This dark front panel covers an opening in a robot's sloping front and frames a depth camera, a code reader and a keypad. Heights are measured from the body's shoulder: the opening runs from 5 to 78 mm and is up to 480 mm wide; the slope leans back 22°, is straight from 2 to 81 mm, and is bowed in plan to about 1,000 mm radius with corners of 75 mm at the shoulder that tighten to 42 mm at 81 mm. The camera sits in the middle at 45 mm, which is 960 mm above the floor, and about 22 mm behind the slope's skin. It looks 15° down through a round-ended dark plate of 220 × 36 × 2 mm, and has to see the floor from about 1.1 m ahead of the robot. Reader (body 30 × 22, front plate 48 × 44 mm) and keypad (body 42 × 20, plate 60 × 42 mm) sit at 42 mm, 182 mm left and right of the middle. Fingers press the keys, cleaners wipe it daily, and 200 are wanted a year.

One formed skin of 3 mm black ABS follows the slope and wraps round both corners. Its edges lie at 2 and 81 mm, where the slope is straight, so it beds flat and needs no rounded rims.

The camera is too far back for a flush window: the further the window from the lens, the more its edge cuts into the view. A round-ended recess, 11 mm deep, brings the plate about 10 mm closer. Its flanks slope at 40°, which releases from the forming tool. The upper flank and the ends keep out of the picture; the lower flank's lip, 32 mm below the lens and 38 mm ahead of it, bounds the view at about 40° below level, which meets the floor 1.1 m ahead of the robot, just as needed. The recess floor, 222 × 38 mm, holds the plate with 1 mm of play all round, and an opening of 208 × 26 mm, seen from the front, leaves a ledge to bond it to.

Reader and keypad get openings of 36 × 30 and 48 × 28 mm, seen from the front: room for their bodies, and a rim under their front plates that takes the finger's push. Openings and outline are milled after forming.

The part in CadQuery (millimetres):

```python
"""Fascia. x points to the robot's own right, y forward and z up from the floor; the shoulder lies at z = 915."""

import math
import cadquery as cq

SIDES = (-1, 1)  # left, right
BOND = 0.1
WALL = 3
HALF_W, FRONT, WAIST_Y, TAPER = 285, 375, 25, 1.5  # the sides taper by the forming tool's draft
FRONT_R, FRONT_CORNER = 1000, 75
SHOULDER_Z = 915
TOP_Z = 1008
LEAN = 22
FASCIA_Z, FASCIA_Y, FASCIA_TOP_X, FASCIA_WING = (917, 996), 266, 226, (272, 952)
GLANCE_Z = 957
WINDOW = (222, 38)
DISH_DEPTH = 11
DEVICE_X = 182
READER, KEYPAD = (48, 44), (60, 42)


def tan(degrees):
    return math.tan(math.radians(degrees))


def cos(degrees):
    return math.cos(math.radians(degrees))


def sin(degrees):
    return math.sin(math.radians(degrees))


def corner_centre():
    y = FRONT
    for _ in range(12):
        x = HALF_W - (y - WAIST_Y) * tan(TAPER) - FRONT_CORNER / cos(TAPER)
        y = FRONT - FRONT_R + math.sqrt((FRONT_R - FRONT_CORNER) ** 2 - x * x)
    return cq.Vector(x, y)


def plan(z, inset):
    """The body's outline ahead of the waist: a bowed front, round corners and tapering sides."""
    centre = corner_centre()
    ahead = (centre - cq.Vector(0, FRONT - FRONT_R)).normalized()
    aside = cq.Vector(cos(TAPER), sin(TAPER))
    radius = FRONT_CORNER - inset
    a = centre + ahead * radius
    m = centre + (ahead + aside).normalized() * radius
    b = centre + aside * radius
    waist_x = HALF_W - inset / cos(TAPER)
    return (
        cq.Workplane("XY", origin=(0, 0, z))
        .moveTo(-waist_x, WAIST_Y)
        .lineTo(-b.x, b.y)
        .threePointArc((-m.x, m.y), (-a.x, a.y))
        .threePointArc((0, FRONT - inset), (a.x, a.y))
        .threePointArc((m.x, m.y), (b.x, b.y))
        .lineTo(waist_x, WAIST_Y)
        .close()
        .val()
    )


def leaned(z):
    return (z - SHOULDER_Z) * tan(LEAN)


def at_fascia(height):
    """A workplane parallel to the leaning face, its normal pointing out."""
    skin = cq.Plane((0, FRONT - leaned(GLANCE_Z), GLANCE_Z), (1, 0, 0), (0, cos(LEAN), sin(LEAN)))
    return cq.Workplane(skin).workplane(offset=WALL + BOND + height)


def fascia_form(wall):
    rows = [plan(z, leaned(z) + (wall - WALL - BOND) / cos(LEAN)) for z in (SHOULDER_Z - 50, TOP_Z + 30)]
    body = cq.Workplane(obj=cq.Solid.makeLoft(rows, True))
    grow = 2 * wall * tan(20)
    flare = grow + 36 / tan(40)
    dish = (  # dished recess, flanks at 40 degrees
        at_fascia(-DISH_DEPTH - wall)
        .slot2D(WINDOW[0] + grow, WINDOW[1] + grow)
        .workplane(offset=18)
        .slot2D(WINDOW[0] + flare, WINDOW[1] + flare)
        .loft(ruled=True)
    )
    return body.cut(dish)


def fascia_outline():
    right = [
        (FASCIA_WING[0] + 20, FASCIA_Z[0]),
        (FASCIA_WING[0] + 20, FASCIA_WING[1] - 20),
        FASCIA_WING,
        (FASCIA_TOP_X, FASCIA_Z[1]),
    ]
    return (
        cq.Workplane("XZ", origin=(0, FASCIA_Y, 0))
        .polyline(right + [(-x, z) for x, z in right[::-1]])
        .close()
        .extrude(FASCIA_Y - 400)
        .edges("|Y")
        .edges(">Z")
        .fillet(25)
    )


result = fascia_form(0).cut(fascia_form(WALL)).intersect(fascia_outline())

window_z = at_fascia(-DISH_DEPTH - WALL / 2).plane.origin.z
result = result.cut(
    cq.Workplane("XZ").center(0, window_z).slot2D(WINDOW[0] - 14, WINDOW[1] - 12).extrude(-400)
)
for side, (w, h) in zip(SIDES, (READER, KEYPAD)):
    result = result.cut(
        cq.Workplane("XZ")
        .center(side * DEVICE_X, GLANCE_Z)
        .rect(w - 12, h - 14)
        .extrude(-400)
        .edges("|Y")
        .fillet(4)
    )
```
